A bench centrifuge needs a printed front that names it and explains its power lamp, and that survives daily wiping with water and 70% ethanol; 10,000 a year are fitted by hand. The front wall is plastic, 114 mm wide with 10 mm corner radii, so 94 mm of it is flat, and 38.5 mm high with the top 1 mm rounded off. The lamp's 6 mm thread passes through the wall on the centreline, 23.5 mm above the bottom edge, and its 7 mm bezel is fitted after the label and closes on it.

Self-adhesive polyester film, 0.2 mm thick, stands water and alcohol and is die cut flat in one stroke. Ink on its face can wear off under daily wiping with alcohol, so the film is clear and printed on its back, beneath the adhesive.

At 96 x 36 mm it fills nearly the whole front. It runs 1 mm into each corner curve, where the wall has fallen back only 1² / (2 x 10) = 0.05 mm, which the film follows. Centred 18.7 mm above the bottom edge, it ends 0.7 mm above that edge and stays below the rounded top. The corners have a 0.5 mm radius.

The lamp hole is 6.2 mm, 4.8 mm above the label's middle. The 7 mm bezel covers its edge by 0.4 mm all round, so a small error in sticking stays hidden. The lamp's 6 mm thread must still pass, and as the wall's hole is 6.2 mm too, the two holes may lie only 0.2 mm apart, which is hard to keep by eye. The label is therefore stuck on over a 6 mm peg that stands in the wall's hole. Once its nut is tight, the bezel also helps to hold the film.

The model, in OpenSCAD:

```openscad
// Label, from the middle of its back: y runs up the wall and z out of it.
// LAMP_Z and LABEL_Z are heights above the wall's bottom edge.

$fn = 96;

LAMP_Z = 23.5;
LAMP_D = 6;
LABEL_W = 96;
LABEL_H = 36;
LABEL_T = 0.2;
LABEL_Z = 18.7;
CORNER_R = 0.5;

module label() {
    linear_extrude(LABEL_T)
        difference() {
            offset(r = CORNER_R)
                square([LABEL_W - 2 * CORNER_R, LABEL_H - 2 * CORNER_R], center = true);
            translate([0, LAMP_Z - LABEL_Z])
                circle(LAMP_D / 2 + 0.1);
        }
}

label();
```
